This insulating body carries the contacts of a panel switch, rated 15 A at 125 V and 10 A at 250 V, and stands beside their arcs. Sizes in mm; z is up from the underside, x along the body from its centre.

- Room: 31 x 18; top face at z 13.9.
- Three terminals, 1.0 thick, necks 4.9 wide, feet 7.4 wide, from 2.3 behind the rivet to 2.1 before it, back corners rounded 2.8. Rivets at x 0 and ±8.8. Upper faces at z 0.7 (middle, neck toward a long side) and 1.5 (necks toward the ends). The necks turn down inside the body's outline, their outer faces 4.4 from the rivets. Screws apply 0.8 N·m.
- Rivet shoulders: 3.2 diameter; the joints must not squeeze the body.
- Fixed contacts seat at z 3.4. A yoke, 10.5 x 8.2, seats at z 2.1 and must not turn.
- Moving contact sweeps x ±12.3, y ±4.9, up to z 12.2.
- Insulating sheet, 25.9 x 11.2 x 0.5, corners rounded 2.5, flush with the top.
- Steel cover: skirts 19.0 long, 14.2 apart inside, down to z 2.6. Four legs, 2.4 x 0.6, at x ±6.2, bend inward against z 1.9, reaching y ±5.7.
- 200,000 a year.

Arc heat and mains voltage point to phenolic, which does not soften. At this volume it is moulded, in a two-part tool that parts 2.1 mm above the underside, where the recesses for the skirts end. Every recess opens up or down; the contact room and the skirts' recesses have 0.6° of draft.

The contact room is 26.2 x 10.4 mm at its top, which clears the moving contact. Beside the sheet's rebate the wall thins to about 1.1 mm.

A pocket 1.3 mm deep keys the yoke. Below, each terminal has a seat for its wide foot and a 5.2 mm channel for its neck, so the screw's torque reaches the body over the foot's width. The middle seat is only 0.7 mm deep, which leaves 1.4 mm of floor under the yoke.

Rivet holes are 3.3 mm, loose round the shoulders. Four notches, 3.3 mm wide, take the legs and keep them above the underside.

CAD program (FreeCAD, mm):

```python
"""Base."""

import math

import FreeCAD as App
import Part
from FreeCAD import Vector

BASE_L, BASE_W, BASE_H, BASE_R = 28.8, 16.1, 13.9, 4.0
DRAFT = 0.6
PLAY = 0.15  # round a stamping in its seat
RECESS_L, RECESS_Y, LEDGE = 19.4, 6.95, 2.1  # the skirts lie in these recesses
NOTCH_W, NOTCH_H = 3.3, 1.9  # the legs are clinched into these notches
NOTCH_Y = 5.5
CHANNEL_W, END_CHANNEL, MID_CHANNEL = 5.2, 1.5, 0.7  # channels keep the terminals from turning
ROOM_L, ROOM_W, ROOM_R, FLOOR = 26.2, 10.4, 2.5, 3.4
POCKET_FLOOR = 2.1  # a pocket keys the yoke
CONTACT_X = 8.8
LINER_T = 0.5
LINER_W = 11.2
SHEET_BEND = 0.3
LEG_X = 6.2
LUG_T = 1.0
FOOT_W, FOOT_BACK, FOOT_FRONT, FOOT_R = 7.4, 2.3, 2.1, 2.8  # the wide foot passes the screw's torque to the base
YOKE_L = 10.5
YOKE_W = 8.2
FLOOR_HOLE = 3.3
TERMINAL_SEATS = [((-CONTACT_X, 0, END_CHANNEL), 180), ((0, 0, MID_CHANNEL), -90), ((CONTACT_X, 0, END_CHANNEL), 0)]


def rect(length, width, z=0):
    """A rectangle about the Z axis."""
    x, y = length / 2, width / 2
    return Part.makePolygon([Vector(x, y, z), Vector(-x, y, z), Vector(-x, -y, z), Vector(x, -y, z), Vector(x, y, z)])


def rounded_rect(length, width, back_r, front_r, z=0):
    """A rectangle with rounded corners, about the Z axis; its front is at +X."""
    x, y = length / 2, width / 2
    arcs = []
    for side_x, side_y, radius, start in ((1, 1, front_r, 0), (-1, 1, back_r, 90),
                                          (-1, -1, back_r, 180), (1, -1, front_r, 270)):
        center = Vector(side_x * (x - radius), side_y * (y - radius), z)
        circle = Part.Circle(center, Vector(0, 0, 1), radius)
        arcs.append(Part.Arc(circle, math.radians(start), math.radians(start + 90)))
    edges = []
    for arc, following in zip(arcs, arcs[1:] + arcs[:1]):
        edges.append(arc.toShape())
        edges.append(Part.LineSegment(arc.EndPoint, following.StartPoint).toShape())
    return Part.Wire(edges)


def drafted(length, width, height, radii=None, draft=DRAFT):
    """A block from Z = 0 to the height, up or down, that narrows by the draft on each side.

    The radii are those of the back and front corners at Z = 0.
    """
    inset = abs(height) * math.tan(math.radians(draft))
    end_l, end_w = length - 2 * inset, width - 2 * inset
    if radii is None:
        outlines = [rect(length, width), rect(end_l, end_w, height)]
    else:
        back_r, front_r = radii
        outlines = [
            rounded_rect(length, width, back_r, front_r),
            rounded_rect(end_l, end_w, back_r - inset, front_r - inset, height),
        ]
    return Part.makeLoft(outlines, True, True)


upper = drafted(BASE_L, BASE_W, BASE_H - LEDGE, (BASE_R, BASE_R))
lower = drafted(BASE_L, BASE_W, -LEDGE, (BASE_R, BASE_R))
base = upper.fuse(lower).translated(Vector(0, 0, LEDGE))

# recesses for the skirts, drawn at their wide top
recess_flare = 2 * (BASE_H - LEDGE) * math.tan(math.radians(DRAFT))
recess = drafted(RECESS_L + recess_flare, BASE_W - 2 * RECESS_Y + recess_flare, LEDGE - BASE_H)
for y in (-BASE_W / 2, BASE_W / 2):
    base = base.cut(recess.translated(Vector(0, y, BASE_H)))

# contact room, the rebate for the insulating sheet and the yoke's pocket
room = drafted(ROOM_L, ROOM_W, FLOOR - BASE_H + LINER_T, (ROOM_R, ROOM_R))
room = room.translated(Vector(0, 0, BASE_H - LINER_T))
rebate = Part.Face(rounded_rect(ROOM_L, LINER_W + 2 * PLAY, ROOM_R, ROOM_R, BASE_H)).extrude(Vector(0, 0, -LINER_T))
pocket_flare = 2 * (FLOOR - POCKET_FLOOR) * math.tan(math.radians(DRAFT))
pocket = drafted(YOKE_L + 2 * PLAY + pocket_flare, YOKE_W + 2 * PLAY + pocket_flare, POCKET_FLOOR - FLOOR)
pocket = pocket.translated(Vector(0, 0, FLOOR))
base = base.cut(room).cut(rebate).cut(pocket)

# notches for the legs
notch_outline = [(NOTCH_Y, 0), (BASE_W, 0), (BASE_W, LEDGE), (RECESS_Y, LEDGE), (RECESS_Y - SHEET_BEND, NOTCH_H),
                 (NOTCH_Y, NOTCH_H), (NOTCH_Y, 0)]
notch_wire = Part.makePolygon([Vector(-NOTCH_W / 2, y, z) for y, z in notch_outline])
notch = Part.Face(notch_wire).extrude(Vector(NOTCH_W, 0, 0))
notches = [notch, notch.mirror(Vector(0, 0, 0), Vector(0, 1, 0))]
for x in (-LEG_X, LEG_X):
    for notch in notches:
        base = base.cut(notch.translated(Vector(x, 0, 0)))

# a seat, a channel and a rivet hole for each terminal
channel = drafted(BASE_W, CHANNEL_W, -END_CHANNEL, draft=-DRAFT).translated(Vector(BASE_W / 2, 0, 0))
foot = drafted(FOOT_BACK + FOOT_FRONT + 2 * PLAY, FOOT_W + 2 * PLAY, -END_CHANNEL, (FOOT_R, LUG_T / 2), -DRAFT)
seat = foot.translated(Vector((FOOT_FRONT - FOOT_BACK) / 2, 0, 0)).fuse(channel)
for place, angle in TERMINAL_SEATS:
    base = base.cut(seat.rotated(Vector(0, 0, 0), Vector(0, 0, 1), angle).translated(Vector(*place)))
for place, angle in TERMINAL_SEATS:
    base = base.cut(Part.makeCylinder(FLOOR_HOLE / 2, BASE_H, Vector(place[0], place[1], 0)))

result = base.removeSplitter()
Part.show(result)
```
